Design the part that keeps the windings of a small stepper motor off its steel core. One goes in from each end, 40,000 a year. Measure from the axis and the core's end face.

- Core: 54 mm long, give or take 0.25 mm. It has eight poles 5.5 mm wide. The slots run from radius 19.1 mm to flats at 25.05 mm, and open 1.9 mm wide into the bore. Their corners have 0.3 mm radii.
- Coils: 25 turns of 0.67 mm wire on each pole, laid by a needle through the slot openings; the build is 3.6 mm.
- A cap's boss stands in the middle, 35.9 mm across at the core's end face and 36.8 mm at the cap's floor.
- The cap's room is octagonal and 8.2 mm deep. It measures 25.45 mm to the flats at the core's end face and 25.16 mm at the cap's floor.
- A 1 mm wiring board lies 5 mm above the core. Its notches, 3.2 mm wide, open outward from radius 24.05 mm on two neighbouring poles' centre lines.
- Windings reach 120 °C at 48 V.

The part has to line eight deep slots and guide the wire at the same time, so it is one moulding in glass-filled nylon, PA6-GF30.

The slot liners are 0.95 mm thick with 0.05 mm of play. Both their faces lean by 0.5°, so the mould opens and the wall stays even. They reach 26.5 mm into the core. Two insulators leave 1 mm between them, which takes up the core's variation in length.

The liners' outside corners are rounded by 0.3 mm. If they were sharp, the square ones at the outer ends of the poles would overlap the slots' radii by 0.05 mm, and the liners would bind in the last 4 mm of their way in. Rounded, they clear the steel there by 0.07 mm.

A 1 mm end plate covers the steel. Its 36.8 mm bore clears the cap's boss by 0.4 mm all round. Two guards rise to 5 mm above the core: an inner ring ending at radius 20.05 mm and an octagonal outer wall from 24.05 mm. The 3.6 mm of wire fits between them. The inner ring is open for 2.3 mm at each slot to let the needle through.

The edges where the wire turns from the slots onto the end plate have a 0.5 mm radius. Sharp edges of glass-filled nylon can cut its enamel as it is pulled tight.

Posts 1.2 mm high on the outer wall, one at each pole, locate the board. With eight of them the same part serves both ends.

The model, in FreeCAD:

```python
"""Insulator. End plate on z = 0, coil guards above it, and eight slot liners that reach the middle of the stack."""

import math
import FreeCAD as App
import Part
from FreeCAD import Vector

EDGE_R = 1.5
SHEET, STATOR_SHEETS = 0.5, 108
STACK = SHEET * STATOR_SHEETS
POLES = 8
POLE_PITCH = 360 / POLES
YOKE = 25.05
NECK = 5.5
SHOE = 19.1
SLOT_R = 0.3  # in the slots' corners, and on the liners' outside corners to suit
SLOT_ANGLES = [(p + 0.5) * POLE_PITCH for p in range(POLES)]
LINER, LINER_PLAY, LINER_GAP, MOULD_DRAFT = 0.95, 0.05, 1, 0.5  # the gap lies between the two insulators
END_PLATE, END_PLATE_BORE = 1, 36.8
GUARD_H, GUARD_FLATS, GUARD_BORE, GUARD_OPENING = 5, 25.15, 38, 2.3
POST_H = 1.2
POST_GAP = 17.2
WIRE_EDGE_R = 0.5  # spares the enamel where the taut wire turns onto the end plate


def polar(radius, angle):
    return radius * math.cos(math.radians(angle)), radius * math.sin(math.radians(angle))


def turned(point, angle):
    """A point (x, y) turned about the axis."""
    c, s = polar(1, angle)
    return point[0] * c - point[1] * s, point[0] * s + point[1] * c


def around(shape, angles):
    """Copies of a shape, turned about the axis."""
    return [shape.rotated(Vector(0, 0, 0), Vector(0, 0, 1), a) for a in angles]


def lean(depth, draft):
    return depth * math.tan(math.radians(draft))


def outline(corners, radius, z):
    """A closed wire at height z from corners (x, y), all rounded with one radius."""
    points = [Vector(x, y, z) for x, y in corners]
    arcs = []
    for i, corner in enumerate(points):
        back = (points[i - 1] - corner).normalize()
        ahead = (points[(i + 1) % len(points)] - corner).normalize()
        half = back.getAngle(ahead) / 2
        reach = radius / math.tan(half)
        middle = (back + ahead).normalize() * (radius / math.sin(half) - radius)
        arcs.append((corner + back * reach, corner + middle, corner + ahead * reach))
    edges = []
    for i, arc in enumerate(arcs):
        edges.append(Part.LineSegment(arcs[i - 1][2], arc[0]).toShape())
        edges.append(Part.Arc(*arc).toShape())
    return Part.Wire(edges)


def frustum(corners, z, end_corners, end_z):
    """A solid with flat sides between two similar polygons."""
    start = [Vector(x, y, z) for x, y in corners]
    end = [Vector(x, y, end_z) for x, y in end_corners]
    loops = [start, end]
    loops += [[start[i - 1], start[i], end[i], end[i - 1]] for i in range(len(start))]
    faces = [Part.Face(Part.makePolygon([*loop, loop[0]])) for loop in loops]
    return Part.Solid(Part.Shell(faces))


def rectangle(x, length, width):
    """The corners of a rectangle centred on (x, 0)."""
    a, b = length / 2, width / 2
    return [(x - a, -b), (x + a, -b), (x + a, b), (x - a, b)]


def octagon(flats):
    return [polar(flats / math.cos(math.radians(POLE_PITCH / 2)), a) for a in SLOT_ANGLES]


def slot_corners(inset=0):
    """The five corners of a winding slot that lies along +x."""
    c, s = polar(1, POLE_PITCH / 2)
    neck, yoke, shoe = NECK / 2 + inset, YOKE - inset, SHOE + inset
    side = [turned(p, -POLE_PITCH / 2) for p in (((shoe - neck * s) / c, neck), (yoke, neck))]
    return [*side, (yoke / c, 0), *[(x, -y) for x, y in side[::-1]]]


def winding_room():
    """The room that the insulator leaves in one slot, with the needle's way."""
    top, bottom = GUARD_H + POST_H, -STACK / 2
    inset = LINER_PLAY + LINER - lean(top, MOULD_DRAFT)
    narrowing = lean(top - bottom, MOULD_DRAFT)
    room = frustum(slot_corners(inset), top, slot_corners(inset + narrowing), bottom)
    width = GUARD_OPENING + 2 * lean(top, MOULD_DRAFT)
    opening = frustum(
        rectangle(SHOE, 4, width), top,
        rectangle(SHOE, 4 - 2 * narrowing, width - 2 * narrowing), bottom,
    )
    return room.fuse(opening)


def wire_edges():
    """What is taken off to round the end plate's two edges beside the pole that lies along +x."""
    (start, side), (end, _) = [turned(p, POLE_PITCH / 2) for p in slot_corners(LINER_PLAY + LINER)[:2]]
    across, level = side - WIRE_EDGE_R, END_PLATE - WIRE_EDGE_R
    corner = Vector(start, across, level)
    rounding = Part.makeBox(end - start, 2 * WIRE_EDGE_R, 2 * WIRE_EDGE_R, corner)
    rounding = rounding.cut(Part.makeCylinder(WIRE_EDGE_R, end - start, corner, Vector(1, 0, 0)))
    return [rounding, rounding.mirror(Vector(0, 0, 0), Vector(0, 1, 0))]


top = GUARD_H + POST_H
slope = lean(top, MOULD_DRAFT)
part = Part.makeLoft([
    outline(octagon(GUARD_FLATS), EDGE_R, 0),
    outline(octagon(GUARD_FLATS - slope), EDGE_R - slope, top),
], True, True)

inside = YOKE - LINER_PLAY - LINER
part = part.cut(frustum(
    octagon(inside + lean(END_PLATE, MOULD_DRAFT)), END_PLATE,
    octagon(inside + lean(END_PLATE + top, MOULD_DRAFT)), END_PLATE + top,
))

# what stays of the guard's top are the posts
slope = 2 * lean(POST_H, MOULD_DRAFT)
post_gap = frustum(
    rectangle(YOKE, 8, POST_GAP), GUARD_H,
    rectangle(YOKE, 8 + slope, POST_GAP + slope), top,
)
part = part.cut(around(post_gap, SLOT_ANGLES))

# the seams of the round faces lie in a slot's opening
shoe_guard, slope = SHOE + LINER, lean(GUARD_H, MOULD_DRAFT)
half_section = Part.Face(Part.makePolygon([
    Vector(GUARD_BORE / 2, 0, 0),
    Vector(shoe_guard, 0, 0),
    Vector(shoe_guard - slope, 0, GUARD_H),
    Vector(GUARD_BORE / 2 + slope, 0, GUARD_H),
    Vector(GUARD_BORE / 2, 0, 0),
]))
ring = half_section.revolve(Vector(0, 0, 0), Vector(0, 0, 1), 360)
part = part.fuse(around(ring, SLOT_ANGLES[:1]))
bore = Part.makeCone(END_PLATE_BORE / 2, END_PLATE_BORE / 2 + lean(END_PLATE, 2), END_PLATE)
part = part.cut(around(bore, SLOT_ANGLES[:1]))

depth = (STACK - LINER_GAP) / 2
slope = lean(depth, MOULD_DRAFT)
liner = Part.makeLoft([
    outline(slot_corners(LINER_PLAY), SLOT_R, 0),
    outline(slot_corners(LINER_PLAY + slope), SLOT_R - slope, -depth),
], True, True)
part = part.fuse(around(liner, SLOT_ANGLES))
part = part.cut(around(winding_room(), SLOT_ANGLES))

pole_angles = [p * POLE_PITCH for p in range(POLES)]
for rounding in wire_edges():
    part = part.cut(around(rounding, pole_angles))

result = part.removeSplitter()
Part.show(result)
```
